The body is the front housing of a compressed-air socket. It guides the plug and carries the latch. Depths are from its front face.

- Plug: 14.2 mm shoulder, sliding.
- Six 3.175 mm balls, evenly spaced at 6.6. They move radially and must never fall into the bore. At assembly they must sink below the outside.
- They pass on 190 N, forwards.
- Sleeve and spring cup: both bored 19.0, over the outside. The cup rests against a face at 19.9. The sleeve's skirt, bored 23.4, reaches 20.0.
- Stop ring: 1.1 mm wire, 17.8 inside, at 3.5.
- Collar: 14.1 across, with a 16.5 flange that stops at 8.8. Its 16.45 spring lies behind. All enter from the rear.
- Seal holder: 17.2 across, with a 45° front edge that seats at 23, from 16.7 outwards.
- Adapter: M18 × 0.75, shoulder at 37.5, spigot 11.3 long; tightened to 18 N m against a spanner.
- 100,000 a year.

The body has to be hard under the balls and easy to grip with a spanner. It is turned from 21 mm hexagon bar in 16MnCr5, case-hardened at the nose and chromed.

The guide is 14.4 mm and the barrel 18.8 mm, which gives 0.1 mm of play a side to plug, sleeve and cup. Six 3.3 mm pockets end in spherical seats centred 1.5 mm deep. Each opens into the bore by about 2.8 mm, too little for a 3.175 mm ball, yet the ball can sink just under the barrel.

Behind the 8.8 mm step the bore widens to 17 mm for collar and spring. The barrel wall is 0.9 mm there, and 190 N over its 51 mm² is only 4 MPa. A 16.7 mm ridge ends in the cone that centres the holder.

The hexagon's corners are turned to 23 mm and its front edge is chamfered, which clears the skirt where it reaches past the face. The thread runs into a 1.5 mm relief.

CAD program (CadQuery, mm):

```python
"""Body."""

import math
import cadquery as cq

PLAY, EDGE, SLOPE = 0.1, 0.2, math.tan(math.radians(30))
PLUG_SHOULDER_D = 14.2
BODY_L, BODY_AF, BODY_CORNER_D = 37.5, 21, 23
NOSE_D, NOSE_CHAMFER = 18.8, 0.5
MOUTH_D, MOUTH_L, MOUTH_CHAMFER = 15.2, 3.1, 0.4
GUIDE_D = PLUG_SHOULDER_D + 2 * PLAY
HEX_AT, HEX_FRONT_CHAMFER, HEX_REAR_CHAMFER = 19.9, 1, 0.8
HEX_FACE_D = BODY_CORNER_D - 2 * HEX_FRONT_CHAMFER * SLOPE
CHAMBER_AT, CHAMBER_D = 8.8, 17  # room for the collar's flange and spring
HOLDER_SEAT_AT, RIDGE_D, RIDGE_L = 23, 16.7, 1  # a ridge whose cone centres the seal holder
JOINT_D, JOINT_PITCH, JOINT_L = 18, 0.75, 9.5  # M18 x 0.75 between body and adapter
JOINT_CORE, RELIEF_W = 17.3, 2 * JOINT_PITCH
BALLS, BALL_D, BALL_AT = 6, 3.175, 6.6
POCKET_D, POCKET_DEPTH = 3.3, 1.5  # to the seat's centre
SEAT_R = NOSE_D / 2 - POCKET_DEPTH
RING_AT = 3.5
RING_WIRE = 1.1
RING_GROOVE_W, RING_GROOVE_D = RING_WIRE + PLAY, 17.8
BODY_OUTSIDE = [
    (NOSE_D - 2 * NOSE_CHAMFER, 0), (NOSE_D, -NOSE_CHAMFER), (NOSE_D, -HEX_AT),
    (HEX_FACE_D, -HEX_AT), (BODY_CORNER_D, -HEX_AT - HEX_FRONT_CHAMFER),
    (BODY_CORNER_D, -BODY_L + HEX_REAR_CHAMFER), (BODY_CORNER_D - 2 * HEX_REAR_CHAMFER, -BODY_L)]
BODY_MOUTH = [
    (MOUTH_D + 2 * MOUTH_CHAMFER, 0), (MOUTH_D, -MOUTH_CHAMFER), (MOUTH_D, -MOUTH_L), (GUIDE_D, -MOUTH_L - MOUTH_CHAMFER)]
BODY_BORE = [
    (GUIDE_D, -CHAMBER_AT + EDGE), (GUIDE_D + 2 * EDGE, -CHAMBER_AT), (CHAMBER_D, -CHAMBER_AT),
    (CHAMBER_D, 1.5 * RIDGE_L - HOLDER_SEAT_AT), (RIDGE_D, RIDGE_L - HOLDER_SEAT_AT), (RIDGE_D, -HOLDER_SEAT_AT),
    (JOINT_CORE, -HOLDER_SEAT_AT - (JOINT_CORE - RIDGE_D) / 2),
    (JOINT_CORE, (JOINT_D - JOINT_CORE) / 2 + PLAY - BODY_L), (JOINT_D + 2 * PLAY, -BODY_L)]


def make_bush(outside, inside):
    """An outline less its hollow, revolved."""
    section = [(d / 2, z) for d, z in outside + inside[::-1]]
    return cq.Workplane("XZ").polyline(section).close().revolve(360, (0, 0), (0, 1))


joint = cq.Workplane("XY", origin=(0, 0, -BODY_L)).circle(JOINT_D / 2).extrude(JOINT_L)
relief = cq.Workplane("XY", origin=(0, 0, JOINT_L - BODY_L)).circle(JOINT_D / 2 + PLAY).extrude(RELIEF_W)
ring_groove = (
    cq.Workplane("XZ")
    .moveTo((RING_GROOVE_D + RING_GROOVE_W) / 2, -RING_AT)
    .circle(RING_GROOVE_W / 2)
    .revolve(360, (0, 0), (0, 1))
)
pocket = (
    cq.Workplane("XY", origin=(SEAT_R, 0, -BALL_AT))
    .moveTo(BALL_D, 0)
    .lineTo(BALL_D, POCKET_D / 2)
    .lineTo(0, POCKET_D / 2)
    .tangentArcPoint((-POCKET_D / 2, 0), relative=False)
    .close()
    .revolve(360, (0, 0), (1, 0))
)

body = (
    cq.Workplane("XY")
    .polygon(6, BODY_AF / math.cos(math.radians(30)))
    .extrude(-BODY_L)
    .intersect(make_bush(BODY_OUTSIDE, BODY_MOUTH + BODY_BORE))
    .cut(joint)
    .cut(relief)
    .cut(ring_groove)
)
for i in range(BALLS):
    body = body.cut(pocket.rotate((0, 0, 0), (0, 0, 1), 90 + i * 360 / BALLS))

result = body
```
